The middle section of a steering servo's housing holds the lower ends of all its shafts, between a cover with its rim at 4 mm and an upper case with its rim at 11.1 mm; heights are from the servo's underside, and x from the middle of the 40.5 x 20 mm body. It carries a 15 mm motor at x -11.39 (upper face at 15.2, 5 mm nose, M1.6 holes 5 mm either side), a 2.7 x 1.3 mm pin bush at x -4.9 standing on the level of that face, a 3.2 x 2.6 mm bush at x 2 standing at 8.65, and a bearing of 6 mm bore at x 11.5, from 11.3 to 14.3, which pushes sideways with up to about 160 N. A position sensor hangs below that bearing, joined to the output by a 3.4 mm shank, four 2 mm screws pass at x ±18.2, y ±7.9, and 30,000 are needed a year. The sensor is 10.2 mm square, with a 5.4 mm pilot that reaches up to 10.25; the tops of its ears lie at 7.1, held by 1.7 mm thread-forming screws at y ±7. Under it a control board, 17.2 mm wide and 0.8 mm thick, lies on the cover's ledges at 4, from x -2.5 to 17.8; past x 16 its corners are cut away to clear the screws' bosses, which leaves it 11.4 mm wide at the end. The lead leaves at the +x end in a rubber boot, whose neck, 5.7 mm wide and 3.1 mm high, is centred at 3.3 and squeezed between this part and the cover.

Gears mesh well only if their shafts keep their distances, so one moulding seats the motor, both bushes and the bearing. At 30,000 a year it is injection moulded, in glass-filled PA6 for stiffness.

The motor's pocket opens downwards and rises past the 1.2 mm deck as a tower, with walls of about 1 mm and a 1.15 mm plate on top. A 5.02 mm hole in the plate centres the motor's nose. The tower stops at x -15.8: carried right round the motor, its wall would reach x -19.99, where the upper case's wall stands. The first bush's seat opens into the pocket, so the motor's face is its floor.

The bearing sits on a hollow boss 5.99 mm across, and the sensor's shank turns in its 3.8 mm bore. 160 N acting 1.5 mm above the boss's foot gives 240 N mm, or about 14 MPa. The sides lean 0.6 to 0.8 degrees to leave the mould.

The part in CadQuery (millimetres):

```python
"""Middle case."""

import math
import cadquery as cq

BODY_L = 40.5
BODY_W = 20
CORNER_R = 1.2
LOWER_SEAM, UPPER_SEAM, SEAM_V = 4, 11.1, 0.15
WALL, UPPER_WALL, FLOOR, INNER_R = 1.2, 1.1, 1, 0.4
DRAFT, UPPER_DRAFT = 0.6, 0.8
UPPER_L, UPPER_W = BODY_L - 0.15, BODY_W - 0.15  # where the middle case's draft ends
LIP_H, LIP_T, LUG_PLAY, END_LIP_Y = 1, 0.8, 0.05, 4
LIP_PLAY = 0.02  # the upper case holds the tops of the gear pins, so the middle case's tapered lips are snug
LEDGE_X = -1
LEDGE_Y = 7.6
SCREW_X, SCREW_Y = 18.2, 7.9
SCREW_CLEAR = 2.2
SCREW_BOSS_R = 2
MESHES = [(11, 32, 0.3), (11, 35, 0.3), (14, 32, 0.3), (11, 35, 0.3), (10, 28, 0.5)]
FIRST_MESH_ROOM = 0.04  # on its centres, for the moulded wheel: it runs free 0.09 closer, and the motor needs no setting
CENTRES = [module * (pinion + wheel) / 2 for pinion, wheel, module in MESHES]
OUTPUT_X = 11.5
CENTRE_X = OUTPUT_X - CENTRES[4]  # the pin of gears 2 and 4
TOWER_X = CENTRE_X - CENTRES[3]  # the pin of gears 1 and 3
MOTOR_X = TOWER_X - CENTRES[0] - FIRST_MESH_ROOM
EDGE, LEAD_IN = 0.1, 0.15
SHORT_BUSH_D = 2.7
SHORT_BUSH_L = 1.3
LONG_BUSH_D = 3.2
LONG_BUSH_L = 2.6
SEAT_WALL = 1
BUSH_PROUD = 0.15
MOTOR_FACE_Z = 15.2
MOTOR_NOSE_D = 5
MOTOR_NOSE_PLAY = 0.02
MOTOR_HOLE_Y = 5
MOTOR_SCREW_CLEAR = 1.8
POCKET_R, TOWER_R, TOWER_END_X, BAY_END_X = 7.68, 8.6, -15.8, -6.3
TOWER_TOP = MOTOR_FACE_Z + SHORT_BUSH_L - BUSH_PROUD
DECK_Z = UPPER_SEAM - WALL  # the deck's underside
CENTRE_SEAT_Z = UPPER_SEAM + BUSH_PROUD - LONG_BUSH_L
BEARING_ID = 6
BEARING_W = 3
LOWER_BEARING_Z = 11.3
RING_RELIEF = 0.2
BEARING_PLAY = 0.01
HUB_D = 7.2
KEY_Z = LOWER_BEARING_Z + BEARING_W + RING_RELIEF
POT_PILOT_D = 5.4
POT_PILOT_H = 0.5
POT_EAR_Y = 7
POT_EAR_Z = 7.1
POT_SCREW_D = 1.7
POT_SCREW_PILOT = 1.45
COUPLER_BORE = 3.8
POT_GAP = 0.15  # round the pilot and under the deck: the sensor sits on its ears alone
BOARD_T = 0.8
BOARD_PLAY = 0.2  # between its ledges, so that a thick board doesn't hold the cover open
BOOT_Z = 3.3
BOOT_NECK_H = 3.1
BOOT_WIDER = 2.6
BOOT_SQUEEZE = 0.3
BOOT_R = 0.6
SIDES = (-1, 1)
CORNERS = [(sx * SCREW_X, sy * SCREW_Y) for sx in SIDES for sy in SIDES]


def tan(degrees):
    return math.tan(math.radians(degrees))


def level(z, x=0):
    return cq.Workplane("XY", origin=(x, 0, z))


def rounded(length, width, r, centres=((0, 0),)):
    """Rectangles with rounded corners."""
    return cq.Sketch().push(centres).rect(length, width).reset().vertices().fillet(r)


def cone(x, y, z, bottom_r, top_r, height):
    return cq.Workplane(obj=cq.Solid.makeCone(bottom_r, top_r, height, cq.Vector(x, y, z)))


def board_bay():
    """The room for the board and the sensor, round the screw bosses and the motor tower."""
    height = DECK_Z - LOWER_SEAM
    end_x = BODY_L / 2 - WALL
    boss_centres = [(SCREW_X + SCREW_BOSS_R, side * (SCREW_Y + SCREW_BOSS_R)) for side in SIDES]
    bosses = (
        level(LOWER_SEAM)
        .placeSketch(rounded(4 * SCREW_BOSS_R, 4 * SCREW_BOSS_R, SCREW_BOSS_R, boss_centres))
        .extrude(height, taper=-DRAFT)
    )
    return (
        level(LOWER_SEAM, (BAY_END_X + end_x) / 2)
        .rect(end_x - BAY_END_X, BODY_W - 2 * WALL)
        .extrude(height, taper=DRAFT)
        .cut(bosses)
        .cut(cone(MOTOR_X, 0, LOWER_SEAM, TOWER_R, TOWER_R + height * tan(DRAFT), height))
        .faces(">Z")
        .edges()
        .fillet(INNER_R)
    )


def motor_tower():
    height = TOWER_TOP - UPPER_SEAM
    lean = height * tan(UPPER_DRAFT)
    seat_r = SHORT_BUSH_D / 2 + SEAT_WALL
    return (
        cone(MOTOR_X, 0, UPPER_SEAM, TOWER_R, TOWER_R - lean, height)
        .union(cone(TOWER_X, 0, UPPER_SEAM, seat_r, seat_r - lean, height))
        .intersect(
            level(UPPER_SEAM, TOWER_END_X + BODY_L / 2)
            .rect(BODY_L, BODY_W)
            .extrude(height, taper=UPPER_DRAFT)
        )
    )


def bush_seat(x, seat, mouth, floor):
    """The room for a pin's bush, with a lead-in at its mouth."""
    lead = math.copysign(LEAD_IN, floor - mouth)
    return (
        cq.Workplane("XZ", origin=(x, 0, 0))
        .polyline([(0, mouth), (seat / 2 + EDGE, mouth), (seat / 2, mouth + lead), (seat / 2, floor), (0, floor)])
        .close()
        .revolve(360, (0, 0), (0, 1))
    )


def motor_pocket():
    height = MOTOR_FACE_Z - LOWER_SEAM
    return cone(MOTOR_X, 0, LOWER_SEAM, POCKET_R, POCKET_R - height * tan(DRAFT), height)


def boot_notch():
    """A quarter of it lies in the middle case and the rest in the bottom cover."""
    height = BOOT_NECK_H - BOOT_SQUEEZE
    return (
        cq.Workplane("XY", origin=(BODY_L / 2, 0, BOOT_Z))
        .box(4 * WALL, height + BOOT_WIDER, height)
        .edges("|X")
        .fillet(BOOT_R)
    )


board_top = LOWER_SEAM + BOARD_T + BOARD_PLAY
lip_l, lip_w = UPPER_L - 2 * (UPPER_WALL + LIP_PLAY), UPPER_W - 2 * (UPPER_WALL + LIP_PLAY)

case = (
    level(LOWER_SEAM)
    .placeSketch(rounded(BODY_L, BODY_W, CORNER_R))
    .extrude(UPPER_SEAM - LOWER_SEAM, taper=DRAFT)
    .faces("|Z")
    .edges()
    .chamfer(SEAM_V)
)
case = case.cut(board_bay())  # bay for the board and the sensor

# ledges over the board
case = case.union(
    level(board_top)
    .pushPoints([
        (x, side * (LEDGE_Y + LIP_T))
        for x in (LEDGE_X - LIP_T, SCREW_X - SCREW_BOSS_R - LIP_T / 2)
        for side in SIDES
    ])
    .rect(WALL, 2 * LIP_T)
    .extrude(DECK_Z - board_top, taper=-DRAFT)
)

# bosses for the sensor's ears
ear_centres = [(OUTPUT_X, side * (POT_EAR_Y + 1 / 2)) for side in SIDES]
case = case.union(
    level(POT_EAR_Z)
    .placeSketch(rounded(2 * POT_SCREW_D, 2 * POT_SCREW_D + 1, 1, ear_centres))
    .extrude(DECK_Z - POT_EAR_Z, taper=-DRAFT)
)

# lips that locate the upper case
end_lip = SCREW_Y - SCREW_BOSS_R - LUG_PLAY - END_LIP_Y  # one on each side of the output gear
case = case.union(
    level(UPPER_SEAM)
    .pushPoints([(0, side * (lip_w - LIP_T) / 2) for side in SIDES])
    .rect(2 * (SCREW_X - SCREW_BOSS_R - LIP_PLAY), LIP_T)
    .pushPoints([((lip_l - LIP_T) / 2, side * (END_LIP_Y + end_lip / 2)) for side in SIDES])
    .rect(LIP_T, end_lip)
    .extrude(LIP_H, taper=3)
)

# motor tower
case = case.union(motor_tower()).cut(motor_pocket())
case = case.cut(
    level(TOWER_TOP)
    .pushPoints([(MOTOR_X, 0)])
    .circle((MOTOR_NOSE_D + MOTOR_NOSE_PLAY) / 2)
    .pushPoints([(MOTOR_X, side * MOTOR_HOLE_Y) for side in SIDES])
    .circle(MOTOR_SCREW_CLEAR / 2)
    .extrude(-SHORT_BUSH_L)
)

# boss of the centre pin's bush
case = case.union(
    level(CENTRE_SEAT_Z - FLOOR, CENTRE_X)
    .circle(LONG_BUSH_D / 2 + SEAT_WALL)
    .extrude(UPPER_SEAM - CENTRE_SEAT_Z + FLOOR)
)
case = case.cut(bush_seat(TOWER_X, SHORT_BUSH_D, TOWER_TOP, MOTOR_FACE_Z))
case = case.cut(bush_seat(CENTRE_X, LONG_BUSH_D, UPPER_SEAM, CENTRE_SEAT_Z))

# hollow boss for the lower bearing
case = case.union(
    level(UPPER_SEAM, OUTPUT_X).circle(HUB_D / 2).extrude(LOWER_BEARING_Z - UPPER_SEAM)
)
case = case.union(
    level(UPPER_SEAM, OUTPUT_X)
    .circle((BEARING_ID - BEARING_PLAY) / 2)
    .extrude(LOWER_BEARING_Z + BEARING_W - EDGE - UPPER_SEAM)
    .faces(">Z")
    .edges()
    .chamfer(3 * EDGE)
)
case = case.cut(
    level(DECK_Z, OUTPUT_X).circle((POT_PILOT_D + POT_GAP) / 2).extrude(POT_PILOT_H + EDGE)
)
case = case.cut(
    cone(OUTPUT_X, 0, DECK_Z, COUPLER_BORE / 2, COUPLER_BORE / 2 + EDGE / 2, KEY_Z - DECK_Z)
)
case = case.cut(
    level(POT_EAR_Z)
    .pushPoints([(OUTPUT_X, side * POT_EAR_Y) for side in SIDES])
    .circle(POT_SCREW_PILOT / 2)
    .extrude(UPPER_SEAM - POT_EAR_Z)
)
for x, y in CORNERS:
    case = case.cut(
        cone(x, y, LOWER_SEAM, SCREW_CLEAR / 2 + EDGE, SCREW_CLEAR / 2, UPPER_SEAM - LOWER_SEAM)
    )
case = case.cut(boot_notch())

result = case
```
